To show from outside that an air safety valve has opened, this part rides on the valve's disc and stands out through its cap. It is pressed into a 4 mm drilled socket with 5 mm of straight length and a 118° cone at the bottom; counted from where that cone starts, the cap's 5.5 mm hole ends 28.5 mm up when the valve is shut. At least 10 mm must show at rest, the tip may stand no higher than 46 mm above the same datum, and 10 mm² or more must stay open round the part in the cap's hole for venting. It carries no working load but must stay fixed under vibration in damp, oily air; the yearly need is 100,000.

A plain pin does this job. I keep it at the socket's 4 mm all the way up, which leaves 11.2 mm² open in the cap's hole and 0.75 mm of clearance on each side.

At 40 mm long, with its lower end 0.15 mm into the socket's cone, it shows 11.3 mm above the cap. The tip is at 39.9 mm, well under the limit.

The lowest 4.5 mm is knurled to 4.1 mm, so the ridges bite into the socket and hold against vibration without glue. Both ends have a 0.3 mm chamfer: the lower one leads into the socket and comes to rest in the drill's cone, which sets the height.

The material is C10C steel wire, cut to length, sized in one blow and knurled, so almost nothing is wasted. Zinc plating protects it from the damp.

CAD program (FreeCAD, mm):

```python
"""Stem."""

import FreeCAD as App
import Part
from FreeCAD import Vector

EDGE = 0.3
STEM_D, STEM_L = 4, 40
KNURL_D, KNURL_L = 4.1, 4.5

profile = Part.makePolygon([
    Vector(0, 0, 0),
    Vector(KNURL_D / 2 - EDGE, 0, 0),
    Vector(KNURL_D / 2, 0, EDGE),
    Vector(KNURL_D / 2, 0, KNURL_L),
    Vector(STEM_D / 2, 0, KNURL_L),
    Vector(STEM_D / 2, 0, STEM_L - EDGE),
    Vector(STEM_D / 2 - EDGE, 0, STEM_L),
    Vector(0, 0, STEM_L),
    Vector(0, 0, 0),
])

result = Part.Face(profile).revolve(Vector(0, 0, 0), Vector(0, 0, 1), 360)
Part.show(result)
```
